A servo's flat lead leaves through its end wall. We need something there that seals out dust, protects the lead from the edge and takes a 10 N tug before the solder joints do.

From the wall's outer face, on the lead's centreline: the wall is 1.0 mm thick (0.9 mm under the opening), and its opening is 4.9 mm wide and 2.4 mm high. The opening is split between an aluminium case above and a plastic cap below, which close on the part during assembly. Behind the wall there is a pocket 6.3 x 3.8 mm and 0.95 mm deep. The lead has three cores of 1.1 mm side by side. It is threaded through before soldering. Some oil and grease; 50,000 pieces a year.

NBR stands the grease and gives enough to close round three cores, so this is a small rubber moulding with a core for the lead's slot of 3.3 x 1.1 mm.

The neck is 4.9 mm wide to fill the opening, but 2.7 mm high in a 2.4 mm gap. Closing case and cap squeezes it by 0.3 mm, which grips the lead and shuts out dust.

That grip alone would fall about 7 N short of the 10 N tug. Squeezing the 1.6 mm of rubber above and below the lead by 0.3 mm, or 19%, presses at about 1 MPa on 3.3 mm2 each side; at a friction of 0.5 that holds about 3 N. So the lead is also bonded into neck and flange with cyanoacrylate, after threading and before soldering; the nose is kept free of it, so that the lead can still bend there. The round cores touch the slot's flats only along lines, so only its two round ends count: together 3.5 mm round and 1.8 mm long, they make 6.2 mm2, which 10 N loads to 1.6 MPa, well within such a joint. The rubber gives some tenths of a millimetre under that pull. Two things are therefore asked of the wiring's designer: a PVC-covered lead, as silicone wouldn't bond, and 1 mm of slack in the cores between flange and solder joints, with room for them to bow. The 10 N tug still has to be tested, on the bonded lead. A flange 0.8 mm thick lies behind the wall and overlaps the opening by 0.6 mm all round, so the grommet itself can't be drawn out. It measures 6.1 x 3.6 mm and fits the pocket.

Outside, a nose 2.2 mm long tapers from a 0.35 mm rim round the opening down to the neck's size, so the lead bends over rubber and not over the aluminium edge.

CAD program (FreeCAD, mm):

```python
"""Grommet. The wall's outer face is x = 0, and the lead's middle is the axis; the nose points to -x, neck and flange lie on +x."""

import math

import FreeCAD as App
import Part
from FreeCAD import Vector

CASE_WALL = 1
CORE_D = 1.1
GROMMET_WALL, GROMMET_RIM, GROMMET_NOSE, GROMMET_FLANGE, GROMMET_R = 0.8, 0.35, 2.2, 0.8, 0.4
GROMMET_SQUEEZE = 0.3  # case and cap pinch its neck onto the lead
NOTCH_W, NOTCH_H = 3 * CORE_D + 2 * GROMMET_WALL, CORE_D + 2 * GROMMET_WALL - GROMMET_SQUEEZE
FLANGE_RIM = 0.6


def rounded_rectangle(x, width, height, radius):
    """Wire across the x axis, width along y and height along z."""
    y, z = width / 2 - radius, height / 2 - radius
    corners = []
    for i, (cy, cz) in enumerate([(y, z), (-y, z), (-y, -z), (y, -z)]):
        angles = [math.radians(90 * i + a) for a in (0, 45, 90)]
        corners.append([Vector(x, cy + radius * math.cos(a), cz + radius * math.sin(a)) for a in angles])
    edges = []
    for i, corner in enumerate(corners):
        edges.append(Part.Arc(*corner).toShape())
        edges.append(Part.LineSegment(corner[2], corners[(i + 1) % 4][0]).toShape())
    return Part.Wire(edges)


neck = NOTCH_H + GROMMET_SQUEEZE
nose = Part.makeLoft([
    rounded_rectangle(0, NOTCH_W + 2 * GROMMET_RIM, NOTCH_H + 2 * GROMMET_RIM, GROMMET_R + GROMMET_RIM),
    rounded_rectangle(-GROMMET_NOSE, NOTCH_W, neck, GROMMET_R * 2),
], True, False)
grommet = nose.fuse(Part.makeBox(CASE_WALL, NOTCH_W, neck, Vector(0, -NOTCH_W / 2, -neck / 2)))

# The inner flange lies behind all four edges of the notch, and takes a pull on the lead to the wall
flange = Part.Face(rounded_rectangle(CASE_WALL, NOTCH_W + 2 * FLANGE_RIM, NOTCH_H + 2 * FLANGE_RIM, GROMMET_R))
grommet = grommet.fuse(flange.extrude(Vector(GROMMET_FLANGE, 0, 0))).removeSplitter()

# The lead's slot; cyanoacrylate bonds the lead in neck and flange, not in the nose
x, y, r = -GROMMET_NOSE, CORE_D, CORE_D / 2
slot = Part.Wire([
    Part.LineSegment(Vector(x, -y, -r), Vector(x, y, -r)).toShape(),
    Part.Arc(Vector(x, y, -r), Vector(x, y + r, 0), Vector(x, y, r)).toShape(),
    Part.LineSegment(Vector(x, y, r), Vector(x, -y, r)).toShape(),
    Part.Arc(Vector(x, -y, r), Vector(x, -y - r, 0), Vector(x, -y, -r)).toShape(),
])
grommet = grommet.cut(Part.Face(slot).extrude(Vector(2 * GROMMET_NOSE, 0, 0)))

result = grommet
Part.show(result)
```
